- Outer skin of a serving robot's rear column and of the rear half of the collar at its foot.
- Datum: the vertical axis and the deck's top; y rearward, z up.
- Skin: radius 267. The collar runs from z = -8 to 71 and meets a front shell at y = 0. Its ends must stay flush with that shell. Close under the collar's upper edge, a foam seal on the deck cover's rim bears on its inner face, at radius 264.
- Above the collar a black liner meets the shell's side edges at x = ±132 (z = 154), ±125 (z = 289 to 389) and ±143 (z = 701). A cap continues from z = 701.
- Liner seats for 4.2 mm screws from the tray side: x = ±92, y = 222, z = 148, 281, 497 and 679.
- Deck pins, 5 mm in diameter and 5 high under their heads, at (±252, 9).
- A charge socket, GX20 with 18.6 mm flats, at z = 52, behind a soft flap of 56 x 78 mm on a 3 mm tail, 28 below the socket.
- It is pushed on from the rear; no screws may show.
- Brushed by chairs, wiped daily. 6,000 a year.

This is a large visible skin with many fixings inside, so it is moulded in ABS, drawn toward the rear, and painted. The gate is in the lower edge, and the melt must climb 709 mm. The wall is therefore 4.4 mm over most of its field, which also stiffens the collar, and 3 mm along the edges, except at the cap, and round the bosses. Two upright ribs stiffen the column.

Eight long cored bosses reach in to the liner's seats, so every screw is driven from the tray side.

The collar's ends are far from any screw. Each has an inner shelf with a fork, which opens from 5.4 mm at the pin to 9 mm at its mouth and so finds the pin as the shell slides on. Tongues 1.3 mm thick lap with the front shell and keep the two skins flush.

The flap's pocket is 18 mm deep, which sinks the socket's nose below the skin. Its floor has a hole with two flats, so the socket can't turn, a 3.4 mm hole for the tail, and a nail notch above.

CAD program (build123d, mm):

```python
"""Rear shell. Heights are from the floor: the deck's top is at z = 211."""

import math
from build123d import *

R = 267  # base and columns
WALL = 3
SEAM = 0.3
COLLAR_BOTTOM, COLLAR_TOP = 203, 282
CAP_SEAM = 912
LEDGE_X, LEDGE_Z, LEDGE_T, COLLAR_PIN = 241, 213.5, 2, (252, 9)  # each end of the collar is forked on a pin in the deck
LEADER, LEADER_WALL = [(260, 207), (258, 270), (76, 270), (74, 308), (118, 330), (116, 700), (137, 990)], 4.4  # half width, height
LAP_T, LAP_L, LAP_SPANS = 1.3, 4, {-1: (250, 278), 1: (219, 247)}  # each shell has a tongue behind the other's wall
FLARE = [(200, COLLAR_TOP), (178, 286), (162, 296), (149, 311), (139, 332), (132, 365)]
REAR_EDGE = FLARE + [(128, 415), (125, 500), (125, 600), (128, 700), (135, 800), (143, CAP_SEAM), (147, 975), (146, 1025), (136, 1066), (113, 1097), (79, 1116), (40, 1124), (0, 1126)]
FLAP = (56, 78, 263)
FLAP_FLOOR_Y = 249
TETHER_D = 3
TETHER_DROP = 28
SOCKET_D, SOCKET_FLATS = 20, 18.6  # GX20
TRAY_LEVELS = (329, 526, 742, 960)  # top of each mat
DECK_Z = 206
DECK_T = 5
DECK_TOP = DECK_Z + DECK_T
SHELL_LEVELS = [TRAY_LEVELS[0] + 30, *(z - 34 for z in TRAY_LEVELS[1:])]  # a straight driver passes the trays
SHELL_SCREW_X = 92
SHELL_SEAT_Y = 222
REAR_SCREW_Z = 890
COLLAR_PIN_D = 5
UP = Vector(0, 0, 1)
BACK = Vector(0, 1, 0)


def block(x0, x1, y0, y1, z0, z1):
    return Solid.make_box(x1 - x0, y1 - y0, z1 - z0, Plane((x0, y0, z0)))


def rod(at, way, d, length, draft=0.0, start=0.0):
    """A cylinder from start to length along way; with draft it widens as it goes."""
    plane = Plane(Vector(at) + Vector(way).normalized() * start, z_dir=way)
    if not draft:
        return Solid.make_cylinder(d / 2, length - start, plane)
    return Solid.make_cone(d / 2, d / 2 + (length - start) * math.tan(math.radians(draft)), length - start, plane)


def tan(angle):
    return math.tan(math.radians(angle))


def rounded(w, h, r, plane):
    face = Face.make_rect(w, h, plane)
    return face.fillet_2d(r, face.vertices())


def tapered(w, h, r, plane, length, draft=0.0):
    """A rounded rectangle that rises from plane, and widens by draft."""
    grow = abs(length) * tan(draft)
    return Solid.make_loft([rounded(w + 2 * g, h + 2 * g, max(r + g, 0.3), plane.offset(z)).outer_wire() for g, z in ((0, 0), (grow, length))], True)


def facing(at, way):
    """An upright plane through at that looks along y."""
    return Plane(at, (1, 0, 0), (0, way, 0))


def prism(points, way):
    return Solid.extrude(Face(Wire.make_polygon(points)), way)


def boss(tip, way, length, screw=4.2):
    """A cored boss for a thread-forming screw, from its tip along way into the wall."""
    return rod(tip, way, 2 * screw, length, 0.6) - rod(tip, way, round(0.8 * screw, 1), length + 1, -0.5, -1)


def rib(a, b, way, depth, tip=1.5, draft=0.5):
    """A drafted rib whose free edge runs from a to b, and which reaches depth along way."""
    a, b, way = Vector(a), Vector(b), Vector(way)
    return tapered((b - a).length, tip, 0.3, Plane((a + b) / 2, b - a, way), depth, draft)


def column_outline(edge, way):
    """The white shell as seen along y, drawn out toward its own side."""
    shut = edge[-1][0] == 0
    ways = [Vector(-1, 0, 0.04), Vector(-1, 0, 0) if shut else Vector(0.08, 0, 1)]
    sides = [Edge.make_spline([(s * x, 0, z) for x, z in edge], [Vector(s * w.X, 0, w.Z) for w in ways], scale=False) for s in (1, -1)]
    foot = [(edge[0][0], 0, COLLAR_TOP), (290, 0, COLLAR_TOP), (290, 0, COLLAR_BOTTOM), (-290, 0, COLLAR_BOTTOM), (-290, 0, COLLAR_TOP), (-edge[0][0], 0, COLLAR_TOP)]
    lines = [Edge.make_line(p, q) for p, q in zip(foot, foot[1:])] + ([] if shut else [Edge.make_line(sides[0] @ 1, sides[1] @ 1)])
    return Solid.extrude(Face(Wire(sides + lines)).moved(Pos(0, way * SEAM / 2, 0)), (0, way * 300, 0))


def drum(inset=0.0, top=1200):
    return rod((0, 0, 150), UP, 2 * (R - inset), top - 150)


def shell_seats(way, levels):
    return [Vector(x, way * SHELL_SEAT_Y, z) for z in levels for x in (SHELL_SCREW_X, -SHELL_SCREW_X)]


REAR_LEVELS = [*SHELL_LEVELS[:3], REAR_SCREW_Z]


def flap_pocket(inset=0.0):
    return tapered(FLAP[0] + 2 * inset, FLAP[1] + 2 * inset, 13 + inset, facing((0, FLAP_FLOOR_Y - inset, FLAP[2]), 1), 40, 1.5)


def collar_ledge(way):
    """A shelf inside the collar's right end, with a flared fork for the deck's pin."""
    x, y = COLLAR_PIN
    shelf = rib((LEDGE_X, way * 2, LEDGE_Z), (R + 5, way * 2, LEDGE_Z), BACK * way, 115, LEDGE_T)
    half = [(COLLAR_PIN_D / 2 + 2.5, 1), (COLLAR_PIN_D / 2 + 0.25, y - 3), (COLLAR_PIN_D / 2 + 0.15, y + 4)]
    return shelf - prism([(x + s * w, way * run, DECK_TOP - 1) for s in (1, -1) for w, run in half[::s]], UP * 8)


def collar_lap(way, grow=0.0):
    """A shell's tongue at the collar's right end, or with grow its room in the other shell."""
    z0, z1 = LAP_SPANS[way]
    return block(R - WALL - 5 * grow, R - WALL + LAP_T + grow, *sorted((way, -way * (LAP_L + 3 * grow))), z0 - 7 * grow, z1 + 7 * grow)


def flow_leader(way, levels):
    """A shell is thicker wherever nothing lies against it: that carries the melt up from the gate in its lower edge, and stiffens the collar."""
    field = prism([(s * x, 0, z) for s in (1, -1) for x, z in LEADER[::s]], BACK * way * 270)
    return field.cut(drum(LEADER_WALL), *(rod(p, BACK * way, 17, 40, -2) for p in shell_seats(way, levels)))


def and_mirrored(solid):
    return [solid, solid.mirror(Plane.YZ)]


def flatted(grow, z0, z1):
    """The charge socket's barrel: its two flats keep it from turning."""
    return rod((0, 0, z0), UP, SOCKET_D + 2 * grow, z1 - z0) & block(-SOCKET_FLATS / 2 - grow, SOCKET_FLATS / 2 + grow, -20, 20, z0, z1)


SOCKET = facing((0, FLAP_FLOOR_Y, FLAP[2]), 1).location
TETHER = Vector(0, FLAP_FLOOR_Y, FLAP[2] - TETHER_DROP)

with BuildPart() as shell:
    add(drum(top=CAP_SEAM))
    add(column_outline(REAR_EDGE, 1), mode=Mode.INTERSECT)
    bosses = [boss(p, BACK, 36) for p in shell_seats(1, REAR_LEVELS)]
    ribs = [rib((x, 253, 320), (x, 253, 895), BACK, 16) for x in (-35, 35)]
    add(drum(WALL).cut(*bosses, *ribs, flow_leader(1, REAR_LEVELS), flap_pocket(2.5), *and_mirrored(collar_ledge(1))), mode=Mode.SUBTRACT)
    add(and_mirrored(collar_lap(1)))
    add(and_mirrored(collar_lap(-1, 0.15)), mode=Mode.SUBTRACT)
    add(flap_pocket(), mode=Mode.SUBTRACT)
    add(tapered(14, 8, 3, facing((0, R - 1.5, FLAP[2] + FLAP[1] / 2 + 1), 1), 5, 10), mode=Mode.SUBTRACT)  # nail notch
    add([flatted(0.1, -4, 2).moved(SOCKET), rod(TETHER, -BACK, TETHER_D + 0.4, 4, start=-2)], mode=Mode.SUBTRACT)

result = shell.part
```
